- Closes the room side of a hand-operated diaphragm valve: it clamps the cover over the diaphragm and carries the screwed stem. No gas touches it.
- Datum: the cover's top face, on which it presses with about 9 kN. A boss on the cover, 17 mm across, rises 1.5 mm.
- Body: 37 mm square, top at 5 mm, with an M30 x 1 thread inside, which two keyways cross, each 4 mm wide.
- Stem, when open: 17 mm flange up to 4.6 mm, 13.5 mm collar up to 10 mm, where it must stop, M10 x 1.5 from 12.4 mm. The stem moves 1.1 mm down at most, and thrusts with up to 2,100 N.
- Position flag: acetal, 17.92 mm bore, sits from 12 to 20 mm and must not turn, at up to 60 °C.
- Handle: its skirt comes down to 12.9 mm, and its hollow's roof to 20.9 mm.
- A leaking diaphragm must show in a helium test.
- 400 a year.

One turned piece does the clamping and guides the stem. Free-cutting 303 hexagon bar suits it, as it never meets the gas.

- **Clamping thread:** M30 x 1, about 4 mm engaged. The body's keyways take 9% of its length round. With the stem's thrust added, it sees 11,100 / 169 mm² = 66 MPa in shear.
- **Hexagon:** 32 mm across flats, and within the body's 37 mm over its corners. It starts 1.6 mm above the body, so tightening always presses on the cover and never on the body's rim. Its top, at 12 mm, stays 0.9 mm under the lowered handle.
- **Inside:** a 17.5 mm bore clears the cover's boss and the stem's flange. A 14 mm bore above it ends in a shoulder at 10 mm, which stops the stem's collar when the valve is open.
- **Stem thread:** 10 mm long. The stem fills about 8 mm of it, so 2,100 N gives about 18 MPa.
- **Neck:** 18 mm across, a press fit for the flag, with a straight knurl rolled up to 18.2 mm over the crests. A plain neck wouldn't keep the flag from turning: at 60 °C the acetal outgrows the steel by 0.07 mm of the 0.08 mm grip. The crests start with 0.28 mm and keep 0.21 mm, so they stay about 0.1 mm deep in the acetal all round. The knurl begins 1 mm above the hexagon, to leave room for the roller.
- **Leak port:** a 1.6 mm hole from the stem's chamber, where gas from a split diaphragm can be found.

CAD program (build123d, mm):

```python
"""Valve bonnet large. Z points to the handle; the cover's top face, the brief's datum, is at z = 16."""

import math
from build123d import *


class HALF_VALVE:
    thread, af = 30, 32


class VALVE:
    bonnet_z, top, pitch = 16, 21, 1  # top: of the valve's body
    hexagon_top, hexagon_chamfer = 28, 15
    neck, neck_top, vent_z = 18, 36, 24.8


class VALVE_STEM:
    thread, shoulder = 10, 26
    flange, collar, collar_z = 17, 13.5, 20.6


LEAK_HOLE = 1.6
EDGE = 0.5  # clearance: on the diameters of the stem's collar and flange, and above the flange
RUN_OUT = 1.6  # pitches of relief behind a thread, or of core hole under a tap

class KNURL:
    """Straight, rolled on the neck from z up, to hold the flag. d: over its crests. flank: of the V grooves between its ridges."""
    d, z, ridges, flank = 18.2, 29, 94, 0.35


def outline(plane, *points):
    """A closed outline. (u, v, r) rounds that corner; (u, v, um, vm) is reached by an arc through (um, vm)."""
    with BuildSketch(plane) as sketch:
        with BuildLine():
            for a, b in zip(points, points[1:] + points[:1]):
                if len(b) == 4:
                    ThreePointArc(a[:2], b[2:], b[:2])
                elif math.dist(a[:2], b[:2]) > 1e-6:
                    Line(a[:2], b[:2])
        make_face()
        for u, v, r in (p for p in points if len(p) == 3):
            fillet(sketch.vertices().sort_by_distance((u, v, 0))[0], r)
    return sketch.sketch


def section(*points):
    """The half section of a piece that is turned about Z, as (radius, z)."""
    return outline(Plane.XZ, *points)


def steps(*rows):
    """Section points of diameters in a row, each given as (diameter, from, to)."""
    return [(d / 2, z) for d, *ends in rows for z in ends]


def run_out(pitch, start, end):
    """Where a thread that begins at start must stop, short of a shoulder or floor at end."""
    return end - math.copysign(RUN_OUT * pitch, end - start)


def screw_end(d, pitch, tip, shoulder):
    """Section points of an outside thread, from its chamfered tip to the end of its relief."""
    root, flank, end = d / 2 - 0.7 * pitch, math.copysign(0.7 * pitch, shoulder - tip), run_out(pitch, tip, shoulder)
    return [(root, tip), (d / 2, tip + flank), (d / 2, end), (root, end + flank / 2), (root, shoulder)]


def discs(plane, d, *places):
    with BuildSketch(plane) as sketch:
        with Locations(*(places or [(0, 0)])):
            Circle(d / 2)
    return sketch.sketch


def level(z):
    return Plane.XY.offset(z)


def hexagon_blank(af, z0, z1, angle=30):
    """Section points of the chamfered round that a hexagon is milled from."""
    flat, corner = af / 2 - 0.2, af / math.sqrt(3) - 0.1
    rise = (corner - flat) * math.tan(math.radians(angle))
    return [(flat, z0), (corner, z0 + rise), (corner, z1 - rise), (flat, z1)]


def beyond_flats(af, z, sides=6):
    """What is milled away to leave six, four or two flats."""
    with BuildSketch(level(z)) as sketch:
        Circle(2 * af)
        if sides == 6:
            RegularPolygon(af / 2, sides, major_radius=False, mode=Mode.SUBTRACT)
        else:
            Rectangle(af, af if sides == 4 else 5 * af, mode=Mode.SUBTRACT)
    return sketch.sketch


v = HALF_VALVE

c, s, collar = VALVE, VALVE_STEM, VALVE.top + RUN_OUT * VALVE.pitch
with BuildPart() as part:
    revolve(section(*screw_end(v.thread, c.pitch, c.bonnet_z, collar),
                    *hexagon_blank(v.af, collar, c.hexagon_top, c.hexagon_chamfer),
                    *steps((c.neck, c.hexagon_top, KNURL.z), (KNURL.d, KNURL.z, c.neck_top),
                           (s.thread, c.neck_top, s.shoulder),
                           (s.collar + EDGE, s.shoulder, s.collar_z + EDGE),
                           (s.flange + EDGE, s.collar_z + EDGE, c.bonnet_z))), Axis.Z)
    extrude(beyond_flats(v.af, 0), c.neck_top, mode=Mode.SUBTRACT)
    with BuildSketch(level(KNURL.z)):  # the knurl's grooves
        with PolarLocations(KNURL.d / 2, KNURL.ridges):
            Rectangle(KNURL.flank, KNURL.flank, rotation=45)
    extrude(amount=c.neck_top - KNURL.z, mode=Mode.SUBTRACT)
    extrude(discs(Plane.XZ, LEAK_HOLE, (0, c.vent_z)), v.af, mode=Mode.SUBTRACT)  # leak port, out through one side

result = part.part
```
